Two 2 mm sheet discs clamp the inner race of a turntable bearing, 75 mm in bore and 10 mm wide, by four M4 screws on a 68 mm circle. This part goes round each screw, between the discs, and centres the race on the lower disc, which has a reamed 5.5 mm hole at each screw with a washer and nut beneath. The discs must grip the race firmly before the part stops them, and the screws are then pulled up solid to 1 N m, about 1.25 kN each. The turntable belongs to a classroom robot arm; 6,000 pieces are needed a year.

This is a small round part with close diameters, so I turn it from C360 brass bar, tumble it and nickel-plate it.

The screw stands 34 mm from the axis and the race's bore is at 37.5 mm, which leaves a radius of 3.5 mm. I make the body 6.97 mm across, so it fits the race with 0.015 mm to spare. Its length is 9.75 mm, 0.25 mm less than a race of the full 10 mm: the discs spring on to the race first, and then seat on the sleeve. A normal-class race of this bore may be up to 0.15 mm narrower, and a sleeve of 9.85 mm would then stop the discs just as they touch the race, with no grip at all. My length leaves 0.10 to 0.25 mm of spring; at about 12 kN per mm for the two discs, they grip with some 1.2 to 3 kN, and the screws' 5 kN still seats them.

A spigot of 5.47 mm locates in the reamed hole. It is 1.8 mm long in a 2 mm disc, so the washer bears on the disc and not on the brass, and a 0.3 mm chamfer leads it in. The bore is 4.1 mm. The shoulder seats on 14 mm² of the lower disc, the smallest seat in the load's path, so 1.25 kN gives at most 87 MPa.

CAD program (build123d, mm):

```python
"""Race sleeve, drawn upside down: z = 0 is the end under the upper disc, and the spigot for the lower disc is on top."""

from build123d import *

LEAD_IN = 0.3
PILOT_H, PILOT_PLAY = 1.8, 0.03  # spigots in reamed holes
BEARING_W = 10
RACE_SLEEVE_D, RACE_SPIGOT_D, RACE_SLEEVE_BORE = 7, 5.5, 4.1  # four sleeves between the discs centre the inner race
RACE_PINCH = 0.25  # they are this much shorter than a race of the full 10 mm: the discs spring even on to one 0.15 narrower with over 1 kN before they seat
RACE_SLEEVE = [(RACE_SLEEVE_D - PILOT_PLAY, BEARING_W - RACE_PINCH), (RACE_SPIGOT_D - PILOT_PLAY, PILOT_H)]
UP = (Align.CENTER, Align.CENTER, Align.MIN)
steps = RACE_SLEEVE
bore = RACE_SLEEVE_BORE
edge = LEAD_IN

with BuildPart() as sleeve:
    z = 0
    for diameter, length in steps:
        with Locations((0, 0, z)):
            Cylinder(diameter / 2, length, align=UP)
        z += length
    chamfer(sleeve.edges().filter_by(GeomType.CIRCLE).group_by(Axis.Z)[-1], edge)
    with Locations((0, 0, z)):
        Hole(bore / 2)

result = sleeve.part
```
